- Joins a lift's rail carriage, lead-screw block and handler arm.
- Datum: centre of the carriage's upright face; y points toward the handler, z up, "front" away from the carriage.
- Carriage: four M3 threads, 4 mm deep, on a 25 x 25 square.
- Screw block: in the same plane; M4 threads at y 28 and 40, z 0.6.
- Arm: top face at z -58.4, starting at y -14; 5.5 mm holes at y -4 and 34, 5 in front.
- Chain carrier: seats at y -18; 3.4 mm holes at z -4.4 and 4.6, 5 in front.
- Cable clip: M4 screw from the front, y -6, z -29.4.
- Room: the platter's rim turns 16 mm in front at y -18; the handler's tail passes at y 49.
- Load: 30 N at y 133.
- Room air; 150 a year.

Everything that moves up and down meets at this plate, so it is one flat piece, milled from 6061-T6: 64 mm wide, 77 high and 10 thick. The handler hangs far to one side, and the plate stands edge-on to that moment, where it is stiffest.

The lower edge takes the arm on two M5 threads, 12 mm deep. The 10 mm thickness leaves 2.5 mm on either side of them and still clears the platter's rim. The overhang pulls the outer screw with at most 30 x 147 / 48 = 92 N.

The four carriage holes are counterbored 3.3 mm, which sinks the heads. It also lets a 10 mm screw reach 3.3 mm into threads that are only 4 mm deep. Two 4.5 mm holes take the screw block's M4 screws.

The chain carrier's two M3 threads enter the side edge at heights between the counterbores, so they do not meet. A tapped M4 hole holds the cable clip.

CAD program (CadQuery, mm):

```python
"""Lift plate. The brief's datum lies at (252, 116, 17.4) here; y and z point the same way, and the front looks toward -x."""

import cadquery as cq

SHEET = 1.5  # thickness of the sheet guide under the handler's table
PLATTER_TOP = 146
SWIVEL_BEARING = (20, 70, 12, 41.5, 6, 28, 3, 57)
END_T = 8
POST_X = 278
POST_T = 20
COLUMN_Y = 116
LIFT_CAR, SHOVEL_CAR = (58.8, 32, 16, 4, 25, 25, 4), (22.5, 17, 8, 1.5, 8, 12, 2.5)
RAIL_X, RAIL_Z = POST_X - POST_T / 2, 143
LEAD_AT = (276, 150)
BLADE_LOW = PLATTER_TOP + END_T + 1
CAR_Z = RAIL_Z + LIFT_CAR[0] / 2 - BLADE_LOW
TABLE_TOP = -SHOVEL_CAR[2]
TABLE_T = 8
GUIDE_Z = TABLE_TOP - TABLE_T - SHEET
SWIVEL_HUB_H = 12.5
SWIVEL_Z = GUIDE_Z - SWIVEL_HUB_H
REGISTER_H = 1  # the swivel bearing sinks this far into the arm
ARM_TOP = SWIVEL_Z - SWIVEL_BEARING[2] + REGISTER_H
SLIDE_T, SLIDE_Y, SLIDE_TOP = 10, (98, 162), 36
SLIDE_X = RAIL_X - LIFT_CAR[2]
ARM_SCREWS = [(SLIDE_X - SLIDE_T / 2, y) for y in (112, 150)]
BLOCK_T = 16
BLOCK_Z = 10
BLOCK_PITCH = 12
SLIDE_CLIP = (110, -12)
CARRIER_SCREWS = [(z, SLIDE_X - SLIDE_T / 2) for z in (13, 22)]  # (z, x)
SINK = 3.3
THREAD_PITCH = {2: 0.4, 3: 0.5, 4: 0.7, 5: 0.8, 6: 1}
CLEAR = {2: 2.4, 3: 3.4, 4: 4.5, 5: 5.5}
COUNTERBORE = 6


def grid(dx, dy, at=(0, 0)):
    return [(at[0] + i * dx / 2, at[1] + j * dy / 2) for i in (-1, 1) for j in (-1, 1)]


def drill(part, face, points, d, depth):
    """Holes from a face whose workplane looks into the part."""
    return part.copyWorkplane(face).pushPoints(points).circle(d / 2).cutBlind(depth)


def tap(part, face, points, m, depth):
    part = drill(part, face, points, m, depth)
    return drill(part, face, points, m - THREAD_PITCH[m], depth + 3 * THREAD_PITCH[m])


CAR_SCREWS = grid(LIFT_CAR[5], LIFT_CAR[4], (COLUMN_Y, CAR_Z))
BLOCK_SCREWS = [(LEAD_AT[1] + k * BLOCK_PITCH / 2, BLOCK_Z + BLOCK_T / 2) for k in (-1, 1)]

front = cq.Workplane("YZ", origin=(SLIDE_X - SLIDE_T, 0, 0))
bottom = cq.Workplane("XY", origin=(0, 0, ARM_TOP))
side = cq.Workplane("ZX", origin=(0, SLIDE_Y[0], 0))

plate = cq.Workplane("XY", origin=(SLIDE_X - SLIDE_T, SLIDE_Y[0], ARM_TOP)).box(
    SLIDE_T, SLIDE_Y[1] - SLIDE_Y[0], SLIDE_TOP - ARM_TOP, centered=False
)
for points, d, depth in (
    (CAR_SCREWS, CLEAR[3], SLIDE_T),
    (CAR_SCREWS, COUNTERBORE, SINK),
    (BLOCK_SCREWS, CLEAR[4], SLIDE_T),
    ([SLIDE_CLIP], 4, SLIDE_T),  # the last is tapped
):
    plate = drill(plate, front, points, d, depth)
plate = tap(plate, bottom, ARM_SCREWS, 5, 12)
plate = tap(plate, side, CARRIER_SCREWS, 3, 7.5)

result = plate
```
